- Holds a toothed belt in the grooves of a clamp block, which ties the belt to a moving carriage.
- Two in each robot, 600 a year.
- Datum: midway between the block's two M3 threads, which are 6.4 mm apart along the belt; heights are across the belt.
- The block is 22 mm long. Its flat seat runs from 2.6 below the datum to 3.1 above, where the carriage begins.
- Belt: 12 wide, from 2.9 to 14.9 below the datum. Its back stands 0.1 proud of the seat. The grooves end 13.9 below.
- Belt pull: 140 N at most, reversing.
- A guide block stands 3.12 mm from the seat. Plate and button heads (1.65 high, 5.7 across) must clear it.
- A sensor's face lies 15.4 below the datum.

The neighbouring guide block sets the thickness. A 1.2 mm plate and a 1.65 mm screw head take 2.85 of the 3.12 mm; a 1.5 mm plate would touch.

The belt's teeth carry the pull, and the plate only keeps them from climbing out. If a third of the 140 N pushes outwards, 47 N act about 8.4 mm from the screws. Beside their holes 15.6 x 1.2 mm of steel is left, which makes 47 × 8.4 / 3.74 = 106 MPa, and DC01 bears that.

So it is a lasered blank, 22 x 16.9 mm with 1 mm corners, tumbled and zinc plated. It covers the full length of the grooves and stops 0.1 mm short of the carriage. Two 3.2 mm holes locate it closely. Tightened down, it squeezes the belt's back by 0.1 mm.

The model, in OpenSCAD:

```openscad
// Clamp plate.

$fn = 96;

SHEET = 1.2;
BLOCK_H = 24;
CLAMP_L = 22;
CLAMP_LOW = 7;
CLAMP_SCREW_U = 3.2;
CLAMP_SCREW_W = 20.9;
EPS = 0.01;

// A rectangle from corner to corner, with rounded corners.
module rect(x0, x1, y0, y1, r) {
    translate([x0 + r, y0 + r])
        offset(r = r)
            square([x1 - x0 - 2 * r, y1 - y0 - 2 * r]);
}

// Laser-cut holes.
module pierced(points, d, start, end) {
    for (p = points)
        translate([p[0], p[1], start - EPS])
            cylinder(d = d, h = end - start + 2 * EPS);
}

difference() {
    linear_extrude(SHEET)
        rect(-CLAMP_L / 2, CLAMP_L / 2, CLAMP_LOW - CLAMP_SCREW_W, BLOCK_H - CLAMP_SCREW_W - 0.1, 1);
    pierced([for (s = [-1, 1]) [s * CLAMP_SCREW_U, 0]], 3.2, 0, SHEET);
}
```
